The hose of a pool cleaner must turn freely, or it winds up and steers the machine. This piece joins the hose to the outlet and turns with it.

Requirements, with z measured up from the top of the outlet's lip, on the swivel's axis:

- The lip is 2.5 mm thick with a bore of 39.9 mm. Below it the outlet is 44.2 mm wide.
- A washer lies on the lip. Above it a separate ring, from z 1.6 to 7.6, is pushed on from the top and must stay on this piece.
- Above the ring comes the cuff of 38 mm pool hose, which grips a taper of 36 to 38 mm over at least 30 mm.
- Load: 28 N upward, if someone lifts the cleaner by its hose.
- Debris of 12 mm passes inside.
- It runs wet, without grease, among sand. 60,000 a year.

Acetal slides wet against the lip without grease. The piece goes in from below, so a flange 43.6 mm across can take the hose's pull under the lip. The contact ring is 236 mm², and 28 N over it is only 0.12 MPa. The flange has 0.15 mm of play under the lip and 0.3 mm at its rim, so it turns freely.

From the flange up, the outside is one taper, from 39.4 to 36 mm at the tip. The ring seats on it, and a bead 0.55 mm high, just above z 7.6, snaps over the ring's top. Above the bead 34 mm of taper are left for the cuff, from 38.4 to 36 mm.

The wall is 2.3 mm. That leaves a bore of 31 mm at the tip, more than twice the debris. The bore widens toward the flange, so one long core draws out downward. The tip is rounded, to lead the cuff on.

The model, in FreeCAD:

```python
"""Swivel cone. It takes the cuff of 1.5 inch pool hose; its flange bears under the outlet's lip, and the ring snaps under its bead.

The top of the lip, the brief's z 0, lies here at z = OUTLET_TOP = 58.
"""

import FreeCAD as App
import Part
from FreeCAD import Vector

WALL = 2.6
SKIN_WALL = 2.5
CONE_R, CONE_TIP_R, CONE_TOP = 19.7, 18, 102.7
OUTLET_R = 22.2
OUTLET_TOP = 58
WASHER_T = 1.5
RING_H = 6
RING_Z, CONE_FLANGE = OUTLET_TOP + WASHER_T + 0.1, OUTLET_TOP - SKIN_WALL - 0.15
CONE_FOOT, BEAD_Z = CONE_FLANGE - WALL, RING_Z + RING_H + 0.1


def section(points):
    """A face of (radius, z) to revolve about z."""
    ring = [*points, points[0]]
    return Part.Face(Part.makePolygon([Vector(r, 0, z) for r, z in ring]))


def cone_r(z):
    return CONE_TIP_R + (CONE_R - CONE_TIP_R) * (CONE_TOP - z) / (CONE_TOP - OUTLET_TOP + SKIN_WALL)


def top_edges(shape, radius):
    """The circle of this radius at the cone's tip."""
    return [e for e in shape.Edges
            if isinstance(e.Curve, Part.Circle)
            and abs(e.Curve.Center.z - CONE_TOP) < 1e-4
            and abs(e.Curve.Radius - radius) < 1e-4]


wall, bead_r = 2.3, cone_r(BEAD_Z) + 0.55
profile = section([(CONE_R - wall + 0.8, CONE_FOOT), (OUTLET_R - 0.4, CONE_FOOT), (OUTLET_R - 0.45, CONE_FLANGE), (cone_r(CONE_FLANGE), CONE_FLANGE),
                   (cone_r(BEAD_Z), BEAD_Z), (bead_r, BEAD_Z), (bead_r, BEAD_Z + 0.5), (cone_r(BEAD_Z + 3), BEAD_Z + 3),
                   (CONE_TIP_R, CONE_TOP), (CONE_TIP_R - wall, CONE_TOP), (CONE_R - wall, CONE_FLANGE)])
cone = profile.revolve(Vector(0, 0, 0), Vector(0, 0, -1), 360)
cone = cone.makeFillet(1.2, top_edges(cone, CONE_TIP_R))
cone = cone.makeFillet(0.6, top_edges(cone, CONE_TIP_R - wall))

result = cone
Part.show(result)
```
